Front half of a toy robot's hollow trunk. Heights are from the floor, depths ahead of the joint with the back half, widths from the centreline, in mm.
- Back half: screws from behind at (±16, 207) and (±21, 165.5).
- Neck: upright journal Ø11, free between a flange at 210.2 and a collar at 213.5. An O-ring 9.5 x 1, in a groove Ø9.7 at 211.5, must be squeezed by 0.2 to hold the head where it is turned.
- Shoulders: journals Ø8 from (±30, 201.5), rising 15° outward, with a Ø7 tail 7 to 8.5 further in and, 2.2 to 5.8 in, a wheel Ø14 that keeps the arm from being pulled out. All axes lie in the joint plane.
- Pelvis: hangs by a neck 30 wide and 9.5 deep. Its top falls 13° forward from 157.5 at the joint; a ledge 28 wide, with its underside at 159.3, stands out 3 ahead of the neck.
- Chest: button Ø10.6 at 198.5; three windows Ø7.8 at 180.8, pitch 10.2; one Ø4.8 at 166. Front panel: pegs Ø2.6 at (±10, 167.5), and bosses Ø4 at (±12.3, 199.3), from 12.3 deep, that the sensor board's screws bite into.
- Sensor board: 11 deep, screws (±12.3, 199.3). Battery tray: 2.2 deep, screws (±25, 182.5).
- Load: 90 N pull on head or hand, 10 s.
- 200,000 a year.

Everything here turns in the joint plane or goes in straight from front or back, so one ABS moulding drawn straight forward can do it all. The wall is 1.8 mm. Neck and shoulders get half bearings in the joint: 11.3 mm round the neck, and 8.2 and 7.2 mm for each spindle. The second shoulder bearing, in an inner rib, keeps a pulled arm from levering on the thin wall alone.

A lip along the waist, at most 1.5 mm thick, slides in about 0.25 mm below the pelvis's ledge, and the foot of the wall follows the pelvis's sloping top 0.05 mm above it, so the pelvis needs no screws here. The four closing posts are 5.2 mm with 2.0 mm pilots, and enter the back half by 0.8 mm. The lower pair and the tray's posts are tied to the flanks by 1.1 mm webs, since they stand tall and free. Button and windows pass through holes with thickened rims, whose flat backs lie 17.8 mm deep. Flanged pieces can then be trapped from behind and cannot be pulled out.

The part in CadQuery (millimetres):

```python
"""Torso front."""

import math
import cadquery as cq

WALL = 1.8  # the shells' inside corners are left sharp
DRAFT, BOSS_DRAFT, PIN_DRAFT = 1, 0.8, 0.65
PLAY = 0.2  # running play of moulded bearings
NECK_RING_BORE = 9.5
CORD = 1
SQUEEZE = 0.2
GROOVE_OUT = CORD - SQUEEZE / 2
SPIGOT = 0.8  # how far a screw boss enters the other shell
BIG = dict(d=2.6, long=8, pilot=2.0, boss=5.2, well=5.5, tube=7.9, floor=1.6)  # bosses for 2.6 x 8 tapping screws
SMALL = dict(d=2.0, long=6, pilot=1.52, boss=4.0, well=4.4, tube=6.6, floor=1.3)  # bosses for 2 x 6 tapping screws
SEAM_PIN, SEAM_BOSS = (1.6, 2), 3.6  # pins along the seams keep the shells flush
SHOULDER_X, SHOULDER_Z, SHOULDER_TILT = 30, 201.5, 15
NECK_FLANGE = 15.6
NECK_Z = (207.4, 210.2)  # lower flange, journal
WAIST_Z, WAIST_DIP, TORSO_TOP = 157.5, 13, 216
TORSO_ROWS = [(149, 26.5, 18.3), (162, 28, 20), (174, 32, 23.2), (186, 35, 24.5), (TORSO_TOP, 34, 23.4)]  # height, half width, depth
TORSO_FULLNESS = 2.4
TORSO_CROWN = 15
COLLAR_Z, COLLAR_W = 213.4, 21.5  # the scoop round the neck
RIB_LINE = [(18, 163.2), (36, 170), (36, 171.2), (18, 164.4)]  # the groove along each flank
BUTTON_Z = 198.5
BUTTON_D = 10.6
WINDOW_Z = 180.8
WINDOW_PITCH = 10.2
WINDOW_D = 7.8
PORT_Z = 166
PORT_D = 4.8
PAD_Y = 17.8
SENSOR_BOARD_Y = 11
SHIELD_SCREWS, SHIELD_PEGS = [(-12.3, 199.3), (12.3, 199.3)], [(-10, 167.5), (10, 167.5)]
PEG_D, SHIELD_PEG_Y = 2.6, 16
TORSO_SCREWS = [(-16, 207), (16, 207), (-21, 165.5), (21, 165.5)]
TORSO_PINS = [(-30.3, 176), (30.3, 176), (-19, 213.8), (19, 213.8)]
CELL_Z = 182.5
HOLDER_SCREWS, HOLDER_Y = [(-25, CELL_Z), (25, CELL_Z)], 2.2
SHELF_T = 1.6  # the torso's lip
WAIST_NECK = (15, 9.5)
SPINDLE_D = 8
SPINDLE_TAIL, SHOULDER_RIB = 7, (-8.5, -7)  # the inner journal, and the faces of the rib that it runs in
FRONT, TOP = cq.Plane.named("XZ"), cq.Plane.named("XY")  # their normals point forward and up
FAR = 45


def tan(degrees):
    return math.tan(math.radians(degrees))


def rect(u0, u1, v0, v1):
    return [(u0, v0), (u1, v0), (u1, v1), (u0, v1)]


def flipped(points):
    return [(-p[0], *p[1:]) for p in points]


def group(bodies):
    """Several bodies on one workplane."""
    return cq.Workplane("XY").newObject(list(bodies))


def outline(points, grow=0.0):
    """A closed wire through corners (u, v) or (u, v, radius), grown outward."""
    up = cq.Vector(0, 0, 1)
    corners = [cq.Vector(p[0], p[1], 0) for p in points]
    ring = list(zip(corners[-1:] + corners[:-1], corners, corners[1:] + corners[:1]))
    turn = math.copysign(1, sum(b.x * c.y - c.x * b.y for _, b, c in ring))
    bends = []
    for (a, b, c), point in zip(ring, points):
        come, go = (b - a).normalized(), (c - b).normalized()
        tip = b + (come + go).cross(up) * (turn * grow / (1 + come.dot(go)))
        r = max(point[2] + math.copysign(1, come.cross(go).z * turn) * grow, 0.15) if len(point) > 2 else 0
        half = math.acos(come.dot(go)) / 2
        bends.append((
            tip - come * (r * math.tan(half)),
            tip + (go - come).normalized() * (r / math.cos(half) - r),
            tip + go * (r * math.tan(half)),
        ))
    edges = []
    for bend, following in zip(bends, bends[1:] + bends[:1]):
        if (bend[0] - bend[2]).Length > 1e-6:
            edges.append(cq.Edge.makeThreePointArc(*bend))
        edges.append(cq.Edge.makeLine(bend[2], following[0]))
    return cq.Wire.assembleEdges(edges)


def slab(plane, points, start, end, draft=DRAFT, grow=0.0):
    """An outline extruded from start to end; it narrows by the draft, or widens if that is negative."""
    levels = [(start, grow), (end, grow - abs(end - start) * tan(draft))]
    wires = [outline(points, g).translate(cq.Vector(0, 0, h)) for h, g in levels]
    return cq.Solid.makeLoft(wires, True).moved(cq.Location(plane))


def turned(plane, at, profile):
    """A profile of (radius, height) revolved about the plane's normal through a point."""
    body = (
        cq.Workplane("XZ")
        .polyline(profile)
        .close()
        .revolve(360, (0, 0, 0), (0, 1, 0))
        .rotate((0, 0, 0), (0, 0, 1), 37)
        .translate((at[0], at[1], 0))
    )
    return body.val().moved(cq.Location(plane))


def peg(plane, at, d, start, end, draft=0.0):
    """A round from start to end, d across at its start; it narrows by the draft, or widens if that is negative."""
    return turned(plane, at, [(0, start), (d / 2, start), (d / 2 - abs(end - start) * tan(draft), end), (0, end)])


def section(row, lean, base):
    """Half an outline across a shell, high out of the parting; fullness 2 is an ellipse, 4 nearly square."""
    at, half, high = row
    lean, power = min(lean * high, 0.6 * half), 2 / TORSO_FULLNESS
    fine = []
    for k in range(201):
        c, s = math.cos(k * math.pi / 200), math.sin(k * math.pi / 200) * (k < 200)
        fine.append(((half - lean * s**power) * math.copysign(abs(c) ** power, c), base + (high - base) * s**power))
    run = [0]
    for a, b in zip(fine, fine[1:]):
        run.append(run[-1] + math.dist(a, b))
    flat = [fine[0]]
    for k in range(1, 16):
        s = run[-1] * k / 16
        i = sum(r <= s for r in run) - 1
        t = (s - run[i]) / (run[i + 1] - run[i])
        flat.append(tuple(p + (q - p) * t for p, q in zip(fine[i], fine[i + 1])))
    flat.append(fine[-1])
    points = [cq.Vector(u, -v, at) for u, v in flat]
    ways = [cq.Vector(-lean, -way * high, 0).normalized() * (run[-1] / 16) for way in (1, -1)]
    curve = cq.Edge.makeSpline(points, tangents=ways, parameters=list(range(17)), scale=False)
    return cq.Wire.assembleEdges([curve, cq.Edge.makeLine(points[-1], points[0])])


def rounded(row, depth, dome):
    """Rows that close a shell's end over depth, as a dome or as a barrel."""
    at, half, high = row
    shares = (1, 0.99, 0.97, 0.93, 0.87, 0.8, 0.7, 0.6, 0.5, 0.4, 0.3, 0.2, 0.12)
    return [(at - depth * (1 - math.sqrt(1 - f * f)), half * f**dome, high * f) for f in shares]


def even(rows, count):
    """Rows at even steps, on curves that pass through the given ones without overshooting."""
    steps = [math.hypot(b[0] - a[0], max(abs(v - u) for u, v in zip(a[1:], b[1:]))) for a, b in zip(rows, rows[1:])]
    rates = [[(v - u) / h for u, v in zip(a, b)] for a, b, h in zip(rows, rows[1:], steps)]
    slopes = [rates[0], *([2 * p * q / (p + q) if p * q > 0 else 0 for p, q in zip(a, b)] for a, b in zip(rates, rates[1:])), rates[-1]]
    out = []
    for i in range(count):
        s, k = i * sum(steps) / (count - 1), 0
        while k < len(steps) - 1 and s > steps[k]:
            s, k = s - steps[k], k + 1
        t, h = s / steps[k], steps[k]
        out.append([
            (1 + 2 * t) * (1 - t) ** 2 * a + t * (1 - t) ** 2 * h * p + t * t * (3 - 2 * t) * b + t * t * (t - 1) * h * q
            for a, b, p, q in zip(rows[k], rows[k + 1], slopes[k], slopes[k + 1])
        ])
    return out


def steep(rows, k, i):
    a, b = rows[max(k - 1, 0)], rows[min(k + 1, len(rows) - 1)]
    return math.hypot(1, (b[i] - a[i]) / (b[0] - a[0]))


def reach(grow):
    """Rooms run 1 past the parting."""
    return 1.0 if grow <= -1 else 0.0


def torso_skin(grow=0.0):
    """The sculpted front half; grow offsets its surface."""
    rows = [(r[0], *(r[i] + grow * steep(TORSO_ROWS, k, i) for i in (1, 2))) for k, r in enumerate(TORSO_ROWS)]
    at, half, high = rows[-1]
    rows = even(rows[:-1] + rounded((at + grow, half, high), TORSO_CROWN + grow, 0.12), 24)
    return cq.Solid.makeLoft([section(r, tan(1.5) * min(steep(rows, k, 1), 4), -reach(grow)) for k, r in enumerate(rows)])


def tube(plane, at, d, bore, start, end, draft=BOSS_DRAFT):
    """A cored boss that thickens from its free end at start."""
    long = abs(end - start)
    return turned(plane, at, [(bore / 2, start), (d / 2, start), (d / 2 + long * tan(draft), end), (bore / 2 - long * tan(PIN_DRAFT), end)])


def rib(plane, points, start, end):
    """A rib that thickens from its free edge at start."""
    return slab(plane, points, start, end, -BOSS_DRAFT)


def post(at, size, level=0.0):
    """The boss that a screw bites into, from its free end at level out to the shell."""
    return tube(FRONT, at, size["boss"], size["pilot"], level, FAR)


def tied(at, size, level=0.0, web=1.1):
    """A post with a web to the wall beside it."""
    (x, z), s = at, math.copysign(1, at[0])
    corners = rect(x + 1.2 * s, x + 9 * s, z - web / 2, z + web / 2)
    return post(at, size, level).fuse(rib(FRONT, corners, level + 0.6, 25))


def sleeve(at, size, level=0.0):
    """The column that a front panel's boss sits in; the board rests on its free end at level."""
    return peg(FRONT, at, size["tube"], level, FAR, -BOSS_DRAFT)


def seam_pin(at):
    """A pin with a lead-in."""
    r, long = SEAM_PIN[0] / 2, SEAM_PIN[1]
    return turned(FRONT, at, [(0, 0.5), (r, 0.5), (r, 0.4 - long), (r - 0.3, -long), (0, -long)])


def cup(at, level):
    """A hole in a front shell for a panel's boss, over a floor that the board's screw clamps."""
    r, hole, floor = SMALL["boss"] / 2 + 0.08, SMALL["d"] / 2 + 0.15, level + SMALL["floor"]
    return turned(FRONT, at, [(0, level - 1), (hole, level - 1), (hole, floor), (r, floor), (r + 20 * tan(BOSS_DRAFT), floor + 20), (0, floor + 20)])


def shoulder_plane(s):
    """The torso's shoulder face on the side of x = s; its normal is the swing axis, and its own x points to the back."""
    tilt = math.radians(SHOULDER_TILT)
    return cq.Plane(origin=(s * SHOULDER_X, 0, SHOULDER_Z), xDir=(0, 1, 0), normal=(s * math.cos(tilt), 0, math.sin(tilt)))


def torso_body(grow=0.0):
    shoulders = [turned(shoulder_plane(s), (0, 0), [(0, grow + 0.3), (24, grow - 1.5), (24, 15), (0, 15)]) for s in (-1, 1)]
    w = COLLAR_W / 2
    scoop = [(-w - 5, 221), (-w, COLLAR_Z, 3), (w, COLLAR_Z, 3), (w + 5, 221)]
    collar = slab(FRONT, scoop, -2, 30, -7, -grow - 2 * tan(7))
    return torso_skin(grow).cut(*shoulders, collar)


def below_waist(level=WAIST_Z):
    """All that lies below the waist seam, which dips toward the front."""
    fall = tan(WAIST_DIP)
    return (
        cq.Workplane("YZ")
        .polyline([(2, level + 2 * fall), (-30, level - 30 * fall), (-30, level - 20), (2, level - 20)])
        .close()
        .extrude(FAR, both=True)
    )


WINDOWS = [(k * WINDOW_PITCH, WINDOW_Z) for k in (-1, 0, 1)]


def shoulder_rib(s):
    """Half of a spindle's inner bearing; it bends over to the screw's boss, and each braces the other."""
    axis, (inner, outer) = shoulder_plane(s), SHOULDER_RIB
    corners = [(inner, -6), (outer, -6), (outer, 5.6), (outer - 3.3, 8.4), (inner - 2.8, 7.2), (inner, 4.9)]  # along the axis, and up from it
    plane = cq.Plane(origin=axis.origin, xDir=axis.zDir, normal=(0, -1, 0))
    return rib(plane, [(along, s * up) for along, up in corners], 0, 26)


holes = [*[(at, WINDOW_D) for at in WINDOWS], ((0, PORT_Z), PORT_D), ((0, BUTTON_Z), BUTTON_D + PLAY)]
foot, journal = NECK_Z

# the bosses and ribs that stand in the room
standing = [
    slab(FRONT, rect(-40, 40, WAIST_Z + 0.2, WAIST_Z + 0.1 + SHELF_T), -2, 26, -PIN_DRAFT, -0.25),
    rib(FRONT, rect(-NECK_FLANGE / 2, NECK_FLANGE / 2, journal + 0.17, 218), -2, 26),
    shoulder_rib(-1),
    shoulder_rib(1),
    *[peg(FRONT, at, SEAM_BOSS, 0, FAR, -BOSS_DRAFT) for at in TORSO_PINS],
    *[post(at, BIG) for at in TORSO_SCREWS[:2]],
    *[tied(at, BIG) for at in TORSO_SCREWS[2:]],
    *[tied(at, SMALL, HOLDER_Y) for at in HOLDER_SCREWS],
    *[sleeve(at, SMALL, SENSOR_BOARD_Y) for at in SHIELD_SCREWS],
    *[peg(FRONT, at, PEG_D + 2.6, SHIELD_PEG_Y - 1, FAR, -DRAFT) for at in SHIELD_PEGS],
    *[peg(FRONT, at, d + 3, PAD_Y, FAR, -DRAFT) for at, d in holes],
]
room = torso_body(-WALL).cut(*standing)

torso = (
    cq.Workplane(obj=torso_body())
    .cut(group([room]))
    .union(group(seam_pin(at) for at in TORSO_PINS))
    .cut(below_waist(WAIST_Z + 0.05))
    .cut(group([slab(FRONT, rect(-WAIST_NECK[0], WAIST_NECK[0], WAIST_Z - 3, WAIST_Z + 3), -1, WAIST_NECK[1] + 0.05, grow=0.1)]))
)

# bearings of the neck and the shoulders
torso = torso.cut(group([
    peg(TOP, (0, 0), NECK_RING_BORE + 2 * GROOVE_OUT, foot, 220),
    *[peg(shoulder_plane(s), (0, 0), SPINDLE_D + PLAY, -2.1, 2) for s in (-1, 1)],
]))
torso = torso.cut(group(
    peg(shoulder_plane(s), (0, 0), SPINDLE_TAIL + PLAY, SHOULDER_RIB[0] - 0.5, SHOULDER_RIB[1] + 0.5) for s in (-1, 1)
))

# spigots lengthen the posts into the other shell
torso = torso.union(group(peg(FRONT, at, BIG["boss"] - 0.1, -SPIGOT, 0.5, -DRAFT) for at in TORSO_SCREWS))
torso = torso.cut(group(peg(FRONT, at, BIG["pilot"] + 0.08, -2, BIG["long"] - BIG["floor"], PIN_DRAFT) for at in TORSO_SCREWS))

torso = torso.cut(group(cup(at, SENSOR_BOARD_Y) for at in SHIELD_SCREWS))
torso = torso.cut(group([
    *[peg(FRONT, at, d + 0.3, PAD_Y - 1, 27, BOSS_DRAFT) for at, d in holes],
    *[peg(FRONT, at, PEG_D - 4 * tan(BOSS_DRAFT), SHIELD_PEG_Y - 2, 27, -BOSS_DRAFT) for at in SHIELD_PEGS],
]))

groove_floor = torso_skin(-0.4)
torso = torso.cut(group(slab(FRONT, line, 1.5, 25, -2).cut(groove_floor) for line in (RIB_LINE, flipped(RIB_LINE))))

result = torso
```
